Two of these, 4,000 a year, run front to back inside a steel box and hold the plate that steadies three capacitors. Taking the rail's top face and mid-length as datum, the walls' inner faces are 223 mm apart, each with a 5 mm locating peg 10 mm below the top; the side panel's inner face lies 14 mm outboard of the peg line, and the capacitor cans, which must pass upward, come within 18 mm inboard of it. The plate is fastened by M5 screws on the peg line, 40 mm either side of mid-length, and in a transport shock it pushes each rail sideways with about 160 N.

Each rail has to tie into three panels, so it is folded from 1.5 mm DC01 with a weld flange for each. Tabs 15 mm wide and 30 mm deep turn down at the ends against the walls, and a flange 186 mm long turns down against the side panel. The 160 N therefore passes straight into the box and does not bend a free beam.

A 5.3 mm hole in each tab drops over the wall's peg, which sets height and position before spot welding. In a tab only 18 mm deep, like the side flange, the hole would take the weld's place: it would leave 4.9 mm of tab at each side and 5.4 mm below, while a spot in 1.5 mm sheet wants about 7 mm from its centre to any edge. The tabs are therefore 30 mm deep, with the spot 22 mm below the rail's top. Its centre is then 9.4 mm from the hole, 8 mm from the tab's lower edge and 7.5 mm from each side. The inner edge stands only 7.5 mm inboard of the peg line and leaves 10.5 mm for the cans.

Two 7 mm holes take the spigots of M5 weld nuts underneath, so the plate can be screwed down from above with no one holding a nut. Turret punch and brake make it without special tools.

The part in CadQuery (millimetres):

```python
"""Rail. Lies on its top face, the origin between the locating holes."""

import cadquery as cq

WIDTH = 284
DEPTH = 226
T, BEND_R = 1.5, 1.2  # 16 gauge steel
BEND_OUT = BEND_R + T
INNER_W, INNER_D = WIDTH - 2 * T, DEPTH - 2 * T
LAP, LAP_SPAN = 18, 186  # depth and length of the weld flange against the side panel
PEG_HOLE = 5.3
RAIL_PEG_X, RAIL_PEG_Z = 126.5, 155
NUT_HOLE = 7
RAIL_Z, RAIL_TAB_W, RAIL_TAB_H, RAIL_SCREW_Y = 165, 15, 30, 40  # each tab is spot-welded below its peg hole, 22 from the top face
RAIL_HOLES = [(0, k * RAIL_SCREW_Y) for k in (-1, 1)]


def flange(plane, corner, height, span, t=T, r=BEND_R):
    """A web from the origin out to the outer corner, a square bend and its leg."""
    return (
        cq.Workplane(plane)
        .lineTo(corner - r - t, 0)
        .tangentArcPoint((corner, r + t), relative=False)
        .lineTo(corner, height)
        .lineTo(corner - t, height)
        .lineTo(corner - t, r + t)
        .threePointArc((corner - r - t + r * 0.5**0.5, r + t - r * 0.5**0.5), (corner - r - t, t))
        .lineTo(0, t)
        .close()
        .extrude(span / 2, both=True)
    )


edge = INNER_W / 2 - RAIL_PEG_X
tabs = flange("YZ", INNER_D / 2, RAIL_TAB_H, RAIL_TAB_W).mirror("XZ", union=True)
lap = flange("XZ", edge, LAP, LAP_SPAN)

peg_holes = (
    cq.Workplane("XZ", origin=(0, 0, RAIL_Z - RAIL_PEG_Z))
    .circle(PEG_HOLE / 2)
    .extrude(INNER_D, both=True)
)
nut_holes = cq.Workplane("XY").pushPoints(RAIL_HOLES).circle(NUT_HOLE / 2).extrude(T, both=True)

result = tabs.union(lap).cut(peg_holes).cut(nut_holes)
```
